- A hollow axle through a robot joint: it turns with the output, carries that angle back to a sensor, and shields wires from the motor shaft around it.
- Heights from the floor of its seat in the output flange.
- Seat: 14 mm bore, 4.3 deep, bonded. The lip below has a 12 mm hole for the wires.
- Motor shaft: 15 mm bore, from 5.8 to 77, up to 3,030 rpm.
- Steady bush in that shaft: bore 14.03 to 14.07, from 70.7 to 76.7; it needs about 0.1 mm of play.
- Encoder ring: 13.98 bore, from 83.4 up to an inner lip at 88.9, which must never touch the axle. A key, 1.97 wide, hangs 2.4 mm from the lip; an M2 set screw bears opposite, at 86.7.
- Magnetic sensors close by.
- 6,000 a year.

The wires want the widest bore that fits inside the motor shaft. A wall of about 1 mm gives 12 mm, level with the flange's lip, so the wires meet no step. Stock 14 × 1 mm tube can come 0.1 mm under size, at 13.9 mm, which leaves nothing to grind. So I start from 15 × 1.5 mm tube, turn it to 14.15 mm and grind the outside to 13.95 mm. That one size serves three fits: a glue gap in the flange, 0.08 to 0.12 mm of play in the bush, and a close slide for the encoder ring.

The seat is only 4.3 mm deep, too short to hold an 88 mm tube true by itself; the bush steadies the far end, also while the glue cures.

At 88.2 mm long, the axle ends 0.7 mm under the ring's lip, which takes up scatter in the joint's lengths. A notch 2 mm wide and 2.5 deep receives the key with 0.8 mm left beneath it, and fixes the ring's angle.

Stainless 304 is practically non-magnetic when annealed, but cold drawing makes it slightly magnetic. I order the tube solution-annealed, so it doesn't disturb the sensors. Tube stock needs only facing, turning, notching and grinding.

CAD program (build123d, mm):

```python
"""Large axle."""

import math
from types import SimpleNamespace
from build123d import *

SHOULDER_OFFSET = 119.8
WRIST_OFFSET = 85.35
PITCH = {2: 0.4, 2.5: 0.45, 3: 0.5, 4: 0.7, 5: 0.8, 6: 1}
BUTTON_HEAD = {2.5: (4.7, 1.4, 1.5), 3: (5.7, 1.65, 2), 4: (7.6, 2.2, 2.5)}  # ISO 7380: across, high, key
SEAM_CORD = 1
SPIGOT_STEP = 6
SEAM_PIN = 3
SEAM_PIN_LENGTH = 8
TOP_STEP = 2.25  # bore under the cap, below the outside
RACE_STEP, BRIM_STEP = 5.5, 3.5  # the reducer's crossed rollers and the edge of its flexspline's brim, inside its screws' circle
FLANGE_DISC = 4
FLANGE_HUB = 1.5
AXLE_LIP = 1.2
AXLE_PLAY = 0.05  # the axle is ground this much under size, which is its glue gap in the flange
CORD = 1.5
FELT, FELT_FITTED = 2, 1.5  # keeps grease from the gap between shaft and axle
OUTPUT_SEAL, SEAL_STEP = 4, 0.5  # width of the lip seal round the circular spline, and the step that it is pressed against
SEAL_GAP = 0.3  # round the output flange, to the housing and to that seal
STAR_THICKNESS = 1.5
STAR_REACH = 1.7
SHIM, TRIM, CLUTCH_SPRING, PRESSURE_RING, LINING = 1, 0.3, 1.4, 1, 0.8  # the slip clutch under the star, from the shaft's shoulder up
CLUTCH_WALL = 1.5
CLUTCH_FLANGE = 1
CLUTCH_STEP = 0.5
CLUTCH_JOURNAL = TRIM + CLUTCH_SPRING + PRESSURE_RING + 2 * LINING + STAR_THICKNESS
CLUTCH_HUB = CLUTCH_JOURNAL + CLUTCH_FLANGE + CLUTCH_STEP
CLUTCH_PLAY = 0.2  # of star, pressure ring and trim shim on the hub, on the diameter
PIN_HEAD_HEIGHT = 2.5
PIN_STROKE = 3
SOLENOID, SOLENOID_LENGTH, SOLENOID_NOSE = 11, 18, 6
PLATE = 3.5
WAVE_HEIGHT = 1.6
ENCODER = 29
ENCODER_RING = 2
ENCODER_GAP = 1.4
RING_LIP, RING_SLIDE = 0.8, 0.7  # the output encoder ring's lip covers the axle's end, and stands clear of it by more than the joint's lengths can stray
RING_KEY, RING_KEY_DEPTH = 2, 2.5  # notch in the axle, in which that ring's key slides
RING_HUB = 6.3
SET_SCREW = 2
SET_SCREW_LENGTH = 3
SET_SCREW_Z = 3.3
BOARD = 1.6
DOWEL = 2
DOWEL_LENGTH = 8
STUD = 6
SLIP_RING, SLIP_RING_LENGTH = 8.4, 14


def slope(degrees):
    return math.tan(math.radians(degrees))


def polar(r, degrees, z=0):
    return (r * math.cos(math.radians(degrees)), r * math.sin(math.radians(degrees)), z)


LARGE_KIT = SimpleNamespace(name="Large", shaft=20, bore=15, cam=18, bearing=("6804", 32, 7, 23.8), seat=7, seal=(28, 4), wave=(26.4, 0.4, 50),
                            shim=28, lining=30, star=31, axle=14, axle_bore=12, bush=(16, 6), m=3)
SMALL_KIT = SimpleNamespace(name="Small", shaft=15, bore=11, cam=13.5, bearing=("6802", 24, 5, 17.9), seat=4, seal=(21, 3), wave=(19.6, 0.3, 35),
                            shim=22, lining=22, star=25, axle=10, axle_bore=8.5, bush=(12, 5), m=2.5)


class JointSize:
    """One size of joint. Its z runs from the output to the cap, its x out of the side port; the two axes meet at the origin."""

    def __init__(s, **sizes):
        vars(s).update(sizes)
        k = s.kit
        s.m, s.bearing_r, s.bearing_w = k.m, k.bearing[1] / 2, k.bearing[2]
        s.end = -s.out + s.band / 2
        s.high = s.rim + s.r * slope(s.rim_slope) + 1
        s.gear_r, s.top_r, s.spigot_r = s.gear_seat / 2, s.r - TOP_STEP, s.r - SPIGOT_STEP
        s.neck = s.band - 0.3
        s.seam_screw = BUTTON_HEAD[s.m][0] / 2 + 0.45  # from the neck's shoulder
        s.flange_z = -s.out - s.band / 2 + s.neck
        s.output_z = s.flange_z + FLANGE_DISC
        s.seat_z = s.output_z + s.gear_length
        s.race_r, s.race_z = s.gear_circle / 2 - RACE_STEP, s.seat_z - min(7.5, (s.gear_ring + 2.5) / 2)
        s.brim_r = s.gear_circle / 2 - BRIM_STEP
        s.seal_r, s.seal_top = s.gear_r + SEAL_STEP, s.output_z + SEAL_GAP + OUTPUT_SEAL
        s.cam_z = s.output_z + 2.3
        s.cam_top = s.cam_z + 9
        s.shaft_z = s.output_z + FLANGE_HUB + FELT_FITTED
        s.front_z = s.seat_z + 1
        s.stator_z = s.front_z + k.seat + 1 + s.winding
        s.stator_top = s.stator_z + s.stack
        s.star_z = s.stator_top + s.winding + 1.5
        s.shim_z = s.star_z - LINING - PRESSURE_RING - CLUTCH_SPRING - TRIM - SHIM
        s.rear_z = s.shim_z + SHIM + CLUTCH_HUB
        s.pin_r, s.star_r = s.motor / 2 + 3.5, s.motor / 2 + STAR_REACH
        s.pin_z = s.star_z - 0.5 - PIN_HEAD_HEIGHT
        s.plate_z = s.pin_z + PIN_HEAD_HEIGHT + PIN_STROKE
        s.lip_z = s.rear_z + s.bearing_w + WAVE_HEIGHT
        s.hub_z = s.lip_z + 1.3
        s.ring_z = s.hub_z + 0.5
        s.bush_z = s.ring_z - 0.3 - k.bush[1]
        s.board_z = s.ring_z + ENCODER_RING + ENCODER_GAP
        s.board_top = s.board_z + BOARD
        s.board_r = s.r - 3.2
        s.axle_z = s.flange_z + AXLE_LIP
        s.axle_top = s.board_top + ENCODER_GAP + RING_HUB - RING_LIP - RING_SLIDE
        s.guide_r, s.eye_r, s.pad_r = max(s.bearing_r + 5, ENCODER / 2 + 4), s.r - 5.8, s.r - 9.6
        s.boss_z = s.board_top + s.standoff


LARGE = JointSize(name="Large", r=45, band=8, out=63, port=SHOULDER_OFFSET - 63, blend=7, top=57, crown=8, rim=32.5, rim_slope=23, post_r=38, seam_screws=10,
                  kit=LARGE_KIT, gear=17, gear_seat=84, gear_length=26.5, gear_ring=19, gear_circle=74, gear_screws=12, spline=60, output_circle=54, output_screws=12,
                  motor=60, stack=14, winding=4.5, air_gap=43, rotor_bore=33, slots=18, poles=20, arms=4, clutch=(0.45, 66),
                  standoff=26, plug_way=9.5, window=5, guide=24, eyes=(3.1, 3.1))
MEDIUM = JointSize(name="Medium", r=38, band=7.5, out=50, port=50, blend=6, top=49, crown=7, rim=30, rim_slope=19, post_r=31.2, seam_screws=8,
                   kit=LARGE_KIT, gear=17, gear_seat=72, gear_length=18.5, gear_ring=10, gear_circle=66, gear_screws=12, spline=59, output_circle=52, output_screws=8,
                   motor=50, stack=14, winding=4, air_gap=35, rotor_bore=26, slots=18, poles=20, arms=4, clutch=(0.35, 33),
                   standoff=14, plug_way=9.5, window=9, guide=12, eyes=(2.6, 3.1))
SMALL = JointSize(name="Small", r=32, band=6.5, out=46, port=WRIST_OFFSET - 46, blend=3.5, top=43.5, crown=6, rim=27.5, rim_slope=14, post_r=25.5, seam_screws=8,
                  kit=SMALL_KIT, gear=11, gear_seat=58, gear_length=21, gear_ring=14, gear_circle=52.5, gear_screws=6, spline=42, output_circle=35, output_screws=6,
                  motor=40, stack=12, winding=3.6, air_gap=25.5, rotor_bore=17, slots=12, poles=14, arms=2, clutch=(0.25, 17),
                  standoff=11, plug_way=7.3, window=7, guide=12, eyes=(2.6, 2.8))
RATIO = 101  # 200 teeth on the held flexspline, 202 on the turning circular spline
LID_SEAL = 65
CABLE = 6
GROMMET = 9
TOOL_PIN = 6
TOOL_POST = 6
COUPLING = 11
DIAMOND_SHANK = 5
DIAMOND_HEAD = 5
GRIPPER_SCREWS = [(x, y) for x in (-25, 25) for y in (-14.5, 14.5)]


def half_section(points, rounds=()):
    """Half a section through the z axis, from (r, z) points; rounds: (index, radius) of the corners that are rounded."""
    with BuildSketch(Plane.XZ) as section:
        Polygon(*points, align=None)
        for index, radius in rounds:
            fillet(section.vertices().sort_by_distance((*points[index], 0))[0], radius)
    return section.sketch


DOWN = (Align.CENTER, Align.CENTER, Align.MAX)
ALONG_X, OVER = Rot(0, 90, 0), Rot(180, 0, 0)


def circle_of(diameter, count, z, start=0):
    return [Pos(polar(diameter / 2, start + 360 * i / count, z)) for i in range(count)]


def turned(outline):
    outside, inside = outline
    return half_section([*outside, *inside[::-1]])


def axle_outline(s):
    r, bore, length = (s.kit.axle - AXLE_PLAY) / 2, s.kit.axle_bore / 2, s.axle_top - s.axle_z
    return [(r - 0.3, 0), (r, 0.3), (r, length - 0.3), (r - 0.3, length)], [(bore + 0.1, 0), (bore, 0.1), (bore, length - 0.1), (bore + 0.1, length)]


def make_axle(s):
    """Shields the wires from the motor shaft and brings the output's angle back to the board.
    Its foot is bonded in the flange; its head runs in the steady bush, which also holds it true while the bond cures"""
    with BuildPart() as axle:
        revolve(turned(axle_outline(s)), Axis.Z)
        with Locations((-s.kit.axle / 2, 0, s.axle_top - s.axle_z)):
            Box(4, RING_KEY, RING_KEY_DEPTH, align=DOWN, mode=Mode.SUBTRACT)
    return axle.part


def clutch_journal(k):
    return k.shaft + 2 * CLUTCH_WALL


def standoff_depth(m, length):
    return min(length - 1.5, 2 * m)


def clutch_wave(s):
    return clutch_journal(s.kit) + 0.6, s.kit.shim - 0.4, s.clutch[0], CLUTCH_SPRING


def set_screw_place(k):
    return Pos((k.axle - AXLE_PLAY) / 2 + SET_SCREW_LENGTH, 0, SET_SCREW_Z) * ALONG_X


def at(frame, *point):
    return [round(v, 4) for v in (frame * Pos(*(point or (0, 0, 0)))).position]


RATINGS = {"Large": {"motor": 0.65, "winding": 5.4, "amps": 5.3, "reducer": "high-torque type, mean 51 N m, peak 70 N m, momentary 143 N m", "drive": {"rated": 42, "peak": 56, "speed": 180}},
           "Medium": {"motor": 0.42, "winding": 3.6, "amps": 2.9, "reducer": "short type, mean 27 N m, peak 37 N m, momentary 71 N m", "drive": {"rated": 22, "peak": 28, "speed": 180}},
           "Small": {"motor": 0.15, "winding": 2.4, "amps": 2.2, "reducer": "mean 8.9 N m, peak 11 N m, momentary 25 N m", "drive": {"rated": 8.9, "peak": 11, "speed": 360}}}
GREY, BLUE, BLACK = "#77787a paint", "#a5cbe6 plastic", "#161616 paint"
PIECES = {}


def made(name, material, finish, **more):
    PIECES[name] = {"folder": name.lower().replace(" ", "_"), "material": material, "finish": finish, **more}


def bought(name, sold_as, material, finish, grams, **more):
    PIECES[name] = {"bought": sold_as, "material": material, "finish": finish, "grams": grams, **more}


def thread(male, m, place, length, pitch=None):
    """A bought part's thread, along -z of its place."""
    return {"male": male, "d": m, "pitch": pitch or PITCH[m], "from": at(place), "to": at(place, 0, 0, -length)}


for piece in ("Foot", "Upper arm tube", "Forearm tube", "Tool flange"):
    made(piece, "aluminium 6061-T6", "aluminium")
made("Elbow", "aluminium A356", GREY)
made("Foot lid", "aluminium 5052-H32", "aluminium")
made("Pocket plug", "TPE", "black rubber")
made("Brake pin", "case-hardening steel 16MnCr5", "steel")
made("Brake spring", "spring steel", "steel")
made("Heat pad", "silicone", "grey rubber")  # filled to conduct heat
made("Tool board", "FR4", "green")
made("Last drive board", "FR4", "green")  # the small drive board, with the slip ring's fuse
for s, grams in ((LARGE, (58, 294, 257, 55, 110, 90, 53, 14, 0.6)), (MEDIUM, (37, 89, 111, 55, 69, 43, 38, 8, 0.4)), (SMALL, (29, 109, 92, 22, 51, 38, 21, 7, 0.2))):
    made(f"{s.name} housing", "aluminium A380", GREY)
    made(f"{s.name} cap", "PC-ABS", BLUE)
    made(f"{s.name} cap gasket", "foam", "black rubber")  # closed-cell EPDM
    made(f"{s.name} seam ring", "rubber CR", "black rubber")
    made(f"{s.name} slide ring", "acetal (POM)", "grey plastic", flexible=True)
    made(f"{s.name} output flange", "aluminium 6061-T6", "aluminium")
    made(f"{s.name} axle", "stainless steel 304", "steel")
    made(f"{s.name} motor shaft", "alloy steel 42CrMo4", "steel")
    made(f"{s.name} brake star", "steel C45", "steel")
    made(f"{s.name} heat sink plate", "aluminium A380", "aluminium")
    made(f"{s.name} drive board", "FR4", "green")
    made(f"{s.name} cable guide", "PA6", "white plastic")
    unit = f"strain wave reducer, hollow hat set {s.gear} in a crossed roller bearing of {2 * s.gear_r}, to order, {RATIO} to 1, {RATINGS[s.name]['reducer']}"
    bought(f"{s.name} reducer flexspline", unit, "alloy steel", "bright steel", grams[0])
    bought(f"{s.name} reducer bearing ring", unit, "bearing steel", "grey steel", grams[1])
    bought(f"{s.name} reducer circular spline", unit, "bearing steel", "grey steel", grams[2],
           threads=[thread(False, s.m, p * OVER, 6) for p in circle_of(s.output_circle, s.output_screws, s.output_z)])
    bought(f"{s.name} reducer wave generator", unit, "bearing steel", "bright steel", grams[3])
    unit = f"frameless torque motor {s.motor} x {s.stack}, bore {s.rotor_bore}, {RATINGS[s.name]['motor']} N m, wound to order for 48 V, {RATINGS[s.name]['winding']} A"
    bought(f"{s.name} stator stack", unit, "laminated silicon steel", "steel", grams[4])
    bought(f"{s.name} stator windings", unit, "copper, potted", "copper", grams[5])
    bought(f"{s.name} rotor", unit, "steel ring with neodymium magnets", "nickel", grams[6])
    bought(f"{s.name} output seal", f"rotary shaft seal {s.spline} x {2 * s.seal_r:g} x {OUTPUT_SEAL}, nbr, springless lip for grease, to order", "rubber NBR", "black rubber", grams[7])
    PIECES[f"{s.name} seam seal"] = {"bought": f"ORING {2 * s.spigot_r}x{SEAM_CORD}"}
    bought(f"{s.name} clutch spring", "wave spring washer {1:g} x {0:g} x {2}, {4} N at {3} high".format(*clutch_wave(s), s.clutch[1]), "spring steel", "bright steel", grams[8], flexible=True)
for k, grams in ((LARGE_KIT, (2.5, 0.7, 7, 12, 2.4, 0.4, 0.4, 0.45)), (SMALL_KIT, (1.4, 0.3, 8, 12, 1.6, 0.2, 0.25, 0.3))):
    made(f"{k.name} brake hub", "free-cutting steel 11SMnPb30", "steel")
    made(f"{k.name} pressure ring", "steel DC01", "steel")
    made(f"{k.name} lead guard", "PA6", "white plastic")
    bought(f"{k.name} clutch shim", f"shim ring DIN 988, {k.shaft} x {k.shim} x {SHIM}", "steel", "bright steel", grams[4])
    bought(f"{k.name} trim shim", f"precision shim ring {clutch_journal(k) + CLUTCH_PLAY:g} x {k.shim} x {TRIM}, picked from 0.1 to 0.5 in steps of 0.05", "spring steel", "bright steel", grams[7])
    bought(f"{k.name} friction lining", f"friction washer for torque limiters, {k.lining} x {clutch_journal(k) + 2 * CLUTCH_PLAY:g} x {LINING}, dry, friction 0.35", "phenolic friction lining", "brown plastic", grams[5])
    bought(f"{k.name} steady bush", f"plain bearing sleeve {k.axle} x {k.bush[0]} x {k.bush[1]}, bore {k.axle + 0.03:g} to {k.axle + 0.07:g} once pressed into H7, dry-running, for 5 m/s", "PEEK with PTFE", "black plastic", grams[6])
    PIECES[f"{k.name} bearing inner ring"] = PIECES[f"{k.name} bearing outer ring"] = {"bought": f"BEARING {k.bearing[0]}"}
    bought(f"{k.name} felt washer", f"felt washer {k.axle - 0.5} x {k.cam - 0.5:g} x {FELT}, self-adhesive", "felt", "grey felt", 0.1)
    bought(f"{k.name} shaft seal", f"rotary shaft seal {k.shaft} x {k.seal[0]} x {k.seal[1]}, nbr", "rubber NBR", "black rubber", grams[0])
    bought(f"{k.name} wave washer", f"wave spring washer for bearing {k.bearing[0]}, {k.bearing[1] - 0.4} x {k.wave[0]} x {k.wave[1]}, {k.wave[2]} N", "spring steel", "bright steel", grams[1], flexible=True)
    bought(f"{k.name} motor encoder ring", f"magnetic encoder ring {ENCODER}, bore {k.bore}, nonius tracks of 32 and 31 pole pairs, hub to order", "steel with a bonded ferrite face", "blackened steel", grams[2])
    bought(f"{k.name} output encoder ring", f"magnetic encoder ring {ENCODER}, bore {k.axle}, nonius tracks of 32 and 31 pole pairs, keyed hub to order", "steel with a bonded ferrite face", "blackened steel", grams[3],
           threads=[thread(False, SET_SCREW, set_screw_place(k), SET_SCREW_LENGTH)])
    unit = f"tubular push solenoid {SOLENOID} x {SOLENOID_LENGTH}, 48 V, 1.5 W to hold, stroke {PIN_STROKE}" + (", with release button" if k is LARGE_KIT else "")
    bought(f"{k.name} solenoid", unit, "steel and copper", "zinc steel", 11, threads=[thread(True, SOLENOID_NOSE, Location(), PLATE - 0.3, 0.5)])
    bought(f"{k.name} solenoid plunger", unit, "nickel-plated steel", "steel", 1.5)
CAP_SCREWS = ((2.5, 8), (2.5, 20), (3, 8), (3, 16), (3, 25), (5, 12), (6, 10))
BUTTON_SCREWS = ((2.5, 5), (2.5, 6), (2.5, 8), (2.5, 18), (3, 6), (3, 8), (3, 18), (3, 30), (4, 8))
PIECES.update({f"Cap screw M{m}x{n}": {"bought": f"ISO4762 M{m}x{n}"} for m, n in CAP_SCREWS})
PIECES.update({f"Button screw M{m}x{n}": {"bought": f"ISO7380 M{m}x{n}", "finish": "zinc steel"} for m, n in BUTTON_SCREWS})
PIECES.update({"Plate dowel": {"bought": f"ISO2338 {DOWEL}x{DOWEL_LENGTH}"}, "Earth washer": {"bought": "ISO7089 M4"},
               "Seam dowel": {"bought": f"ISO2338 {SEAM_PIN}x{SEAM_PIN_LENGTH}"}, "Set screw": {"bought": f"ISO4026 M{SET_SCREW}x{SET_SCREW_LENGTH}"}, "Lid seal": {"bought": f"ORING {LID_SEAL}x{CORD}"}})
for m, n, grams in ((3, LARGE.standoff, 5.7), (3, MEDIUM.standoff, 3.1), (2.5, SMALL.standoff, 2), (2.5, TOOL_POST, 1.2)):
    bought(f"Standoff M{m}x{n}", f"male-female hexagon standoff M{m} x {n} + {STUD}, {m + 2.5:g} across flats, brass", "brass", "brass", grams,
           threads=[thread(True, m, Location(), STUD), thread(False, m, Pos(0, 0, n), standoff_depth(m, n))])
for part, grams in (("case", 2), ("core", 1)):
    bought(f"Slip ring {part}", f"capsule slip ring {SLIP_RING} x {SLIP_RING_LENGTH}, 4 ways, 48 V, 1 A", "plastic with gold contacts", "black plastic", grams)
bought("Foot grommet", f"slit cable grommet with collar, for a {GROMMET} mm hole and {CABLE} mm cable", "rubber EPDM", "black rubber", 0.8)
bought("Base connector", "circular connector M17, 7 pins, keyed, panel, square flange, with gasket and leads, 63 V, 14 A", "nickel-plated zinc", "nickel", 28)
bought("Tool socket", "circular connector M8 A, 8 pins, panel, front mount, with sealing ring, 30 V, 1.5 A", "nickel-plated brass", "nickel", 5, threads=[thread(True, 8, Location(), 5, 0.5)])
bought("Coupling dowel", f"diamond locating pin, head {TOOL_PIN} f7 x {DIAMOND_HEAD}, shank {TOOL_PIN} m6 x {DIAMOND_SHANK}, hardened and ground", "tool steel", "bright steel", 1.8)
bought("Gripper coupling", "gripper coupling for ISO 9409-1-50-4-M6, with its cable", "aluminium", BLACK, 130, threads=[thread(False, 5, Pos(x, y, COUPLING), 8) for x, y in GRIPPER_SCREWS])
for part, material, finish, grams in (("body", "aluminium", BLACK, 380), ("cover", "aluminium", BLACK, 45), ("cover screw", "stainless steel", "steel", 0.3), ("worm", "steel", "steel", 26),
                                      ("knuckle", "aluminium", BLACK, 22), ("outer bar", "aluminium", BLACK, 24), ("inner link", "aluminium", BLACK, 36), ("finger", "aluminium", BLACK, 15),
                                      ("fingertip", "aluminium", "aluminium", 17), ("pad", "silicone", "black rubber", 1.4),
                                      ("short pin", "stainless steel", "steel", 2), ("long pin", "stainless steel", "steel", 3.8)):
    bought(f"Gripper {part}", "adaptive two-finger gripper, stroke 85, 24 V, with motor and worm gearbox", material, finish, grams)

result = make_axle(LARGE)
```
